Fingers pull a rack power supply out with up to 150 N on a U-shaped strap of hardened steel, and this part makes that strap comfortable to hold. The strap is 1 mm thick and 6 mm wide. Its legs are 33.9 mm apart between centre lines, and its bar's centre line lies 16.8 mm from the pivot axis, with 1.5 mm inside bends. At the pivots, 5 mm washers press on the bare strap, and sheet ears inside the legs spread towards the panel, to about 10 mm from the axis when the bow is folded. The axis is 4.2 mm in front of the panel, whose screw heads stand 2.4 mm high. With the bow straight out, 15 mm must remain between bar and heads; folded down, the bow rests on them, no more than 15 mm out from the panel. Warm air up to 65 °C blows past. Quantity: 60,000 a year.

The steel carries most of the pull, so the plastic has to spread it over the fingers and stay on. PA6-GF30 is stiff and stands the warm air. It is moulded round the strap in one shot, and the U shape locks it in place.

The wall is 1.4 mm on the strap's faces and 1 mm over its edges, which makes a bar 3.8 mm thick and 8 mm wide. The opening is 30 mm wide and 16.7 mm deep over the screw heads. That is enough for one finger: two of a man's fingers side by side are about 35 to 40 mm wide, and even the bare strap leaves only 32.9 mm between its legs. The full 150 N can therefore fall on one finger. Under a finger about 20 mm wide, the 8 mm bar then presses with about 0.9 N/mm², which hurts, so the grip as drawn misses the comfortable hold. Thinner plastic can't cure that; the strap must change. Past the washers its legs must step outwards until 38 mm is free between them, and the plastic must keep to the bar between the legs, so that two fingers of most men share the pull. The longer bar must then be checked for bending at 150 N.

The plastic starts 10.5 mm from the pivot axis. That keeps it clear of the washers and of the ears when the bow is folded, where it stands 10.9 mm out from the panel.

The mould parts along the middle of the strap's width, so both halves have 1° of draft. Edges are rounded to 0.7 mm for the fingers.

CAD program (CadQuery, mm):

```python
"""Handle grip."""

import cadquery as cq

TAB_PLAY = 0.05
EAR_OUT = 16.4
STRAP, STRAP_R, STRAP_W, STRAP_DROP = 1, 1.5, 6, 16.8
STRAP_IN = EAR_OUT + TAB_PLAY
GRIP_W, GRIP_WALL, GRIP_FROM, DRAFT = 8, 1.4, 10.5, 1


def u_profile(t, r_in, r_out, top):
    """U section of thickness t about the middle line of the strap, open upwards and ending at top."""
    y = STRAP_IN + STRAP / 2
    outer, inner = y + t / 2, y - t / 2
    low, floor = -STRAP_DROP - t / 2, -STRAP_DROP + t / 2
    return (
        cq.Workplane("YZ")
        .moveTo(-outer, top)
        .lineTo(-outer, low + r_out)
        .tangentArcPoint((r_out, -r_out))
        .lineTo(outer - r_out, low)
        .tangentArcPoint((r_out, r_out))
        .lineTo(outer, top)
        .lineTo(inner, top)
        .lineTo(inner, floor + r_in)
        .tangentArcPoint((-r_in, -r_in))
        .lineTo(-inner + r_in, floor)
        .tangentArcPoint((-r_in, r_in))
        .lineTo(-inner, top)
        .close()
    )


strap = u_profile(STRAP, STRAP_R, STRAP_R + STRAP, 0).extrude(STRAP_W / 2, both=True)

grip = (
    u_profile(STRAP + 2 * GRIP_WALL, 0.8, 2.5, -GRIP_FROM)
    .extrude(GRIP_W / 2, both=True, taper=DRAFT)
    .faces("<X or >X")
    .edges()
    .fillet(0.7)
    .cut(strap)
)

result = grip
```
